- Two uprights stand before and behind a hammer-lifting wheel on top of a mast. Both are the same part, to save a drawing.
- Datum: the wheel's axis, 190 mm above the steel tie plate on which the legs are welded.
- The rear one carries a hydraulic motor: pilot 82.55 diameter, two M12 level with the axis, 106.4 apart. A 5 mm sheet between them centres the pilot, which reaches 3 mm into the leg.
- Through the front one go the wheel's end bolt and its 36 mm washer.
- The head's shell spans 68 above and below the axis. Its back is welded to the rear leg; its front plate is fixed to the front leg with M8 at 55 above and below the axis.
- Load at the axis: 3.4 kN sideways, all on the rear leg at worst.
- 80 a year.

A straight 90 mm leg would be strong enough at the foot: 3.4 kN × 190 mm is 646 Nm, or 40 MPa in a 12 mm plate. But the motor's pilot would leave 3.5 mm each side, and its bolts would miss the plate. So the leg is a T. It is 90 wide up to the shell and 146 within it, which puts 20 mm of steel outside each bolt's centre.

It is laser-cut from 12 mm S355. The two M12 and two M8 holes are threaded in the plate, so all screws go in from outside the head.

The pilot hole is 83, slightly loose, because the sheet already centres the motor and two fits would fight. In the front leg the same hole is the way in for the wheel's bolt and washer, so using one part twice costs little: two idle M12 threads in the front leg and two idle M8 in the rear one.

The model, in CadQuery:

```python
"""Wheel leg."""

import cadquery as cq

SIDES = (-1, 1)  # right, left
TIE_Z = 3030
TIE_T = 15
HEAD_H = 136
HEAD_SCREW_Z = 55
LEG_W = 90
LEG_T = 12
LIFT_Z = 3235
LIFT_PILOT, LIFT_BOLT_Y = 82.55, 53.2  # SAE A two-bolt flange

foot, half, top = TIE_Z + TIE_T - LIFT_Z, LEG_W / 2, HEAD_H / 2
upper = LIFT_BOLT_Y + 20  # inside the head it reaches so far each way

leg = (
    cq.Workplane("XY")
    .polyline(
        [
            (half, foot),
            (half, -top),
            (upper, -top),
            (upper, top),
            (-upper, top),
            (-upper, -top),
            (-half, -top),
            (-half, foot),
        ]
    )
    .close()
    .extrude(LEG_T / 2, both=True)
)
leg = (
    leg.faces(">Z")
    .workplane(origin=(0, 0, 0))
    .pushPoints([(0, s * HEAD_SCREW_Z) for s in SIDES])
    .hole(8)
)
leg = leg.faces(">Z").workplane(origin=(0, 0, 0)).hole(LIFT_PILOT + 0.5)
leg = (
    leg.faces(">Z")
    .workplane(origin=(0, 0, 0))
    .pushPoints([(s * LIFT_BOLT_Y, 0) for s in SIDES])
    .hole(12)
)

result = leg
```
